- A soft stop for an air cylinder's piston, at each end of its stroke. It must stay on its cap without glue.
- Datum: the cap's inner face.
- Cap: a round barb, 34 mm in diameter, stands 4 mm high. Behind it is a neck of 32.8 mm, 2.5 mm wide, next to the face.
- Piston: its flat face must come to rest 6 mm from the datum. Metal meets metal at 4 mm, which must never happen. At either end the face is flat from 29 to 59 mm diameter.
- Cylinder wall: 65 mm in diameter. Air comes in through it and must reach the whole piston face for a prompt start.
- Duty: 1.3 J a blow with 3,117 N of air force behind it, up to 10 million times, 5 to 50 °C.
- 3,000 a year.

Millions of blows call for a tough elastomer, so this is TPU of 92 Shore A, injection moulded. The ring is 54 mm outside, 35 mm inside and 6 mm high. At rest under full air force its notched top, about 1,000 mm², carries 3.1 MPa. I estimate a squeeze of 1.2 mm in the hardest blow, out of the 2 mm available; that and the life need testing.

A bead at the foot, 32.8 mm in bore and 2.2 mm high, snaps over the barb into the neck.

Six notches, 5 mm wide and 1.5 mm deep, cross the top. Without them a resting piston would seal against the ring, and the air would first push only on the area outside it.

The mould stays simple. The bead is at the flat underside, and the bore widens and the outside narrows from there with 2° of draft. So the ring parts at its underside and needs no slides.

The model, in CadQuery:

```python
"""Buffer. z = 0 lies on the cap; the bead snaps behind the cap's barb."""

import math
import cadquery as cq

NECK_D = 32.8
BUFFER_D, BUFFER_BORE, BUFFER_H, BUFFER_BEAD, BUFFER_DRAFT = 54, 35, 6, 2.2, 2
NOTCHES, NOTCH_W, NOTCH_DEPTH, NOTCH_SLOPE = 6, 5, 1.5, 70  # let air under the resting piston

lean = math.tan(math.radians(BUFFER_DRAFT))
buffer = (
    cq.Workplane("XZ")
    .polyline([
        (NECK_D / 2, 0),
        (BUFFER_D / 2, 0),
        (BUFFER_D / 2 - BUFFER_H * lean, BUFFER_H),
        (BUFFER_BORE / 2 + (BUFFER_H - BUFFER_BEAD) * lean, BUFFER_H),
        (BUFFER_BORE / 2, BUFFER_BEAD),
        (NECK_D / 2 + BUFFER_BEAD * lean, BUFFER_BEAD),
    ])
    .close()
    .revolve(360, (0, 0), (0, 1))
)

floor_w = NOTCH_W - 2 * NOTCH_DEPTH / math.tan(math.radians(NOTCH_SLOPE))
notch = (
    cq.Workplane("XZ")
    .polyline([
        (-floor_w / 2, BUFFER_H - NOTCH_DEPTH),
        (floor_w / 2, BUFFER_H - NOTCH_DEPTH),
        (NOTCH_W / 2, BUFFER_H),
        (-NOTCH_W / 2, BUFFER_H),
    ])
    .close()
    .extrude(BUFFER_D, both=True)
)
for k in range(NOTCHES // 2):
    buffer = buffer.cut(notch.rotate((0, 0, 0), (0, 0, 1), k * 360 / NOTCHES))

result = buffer
```
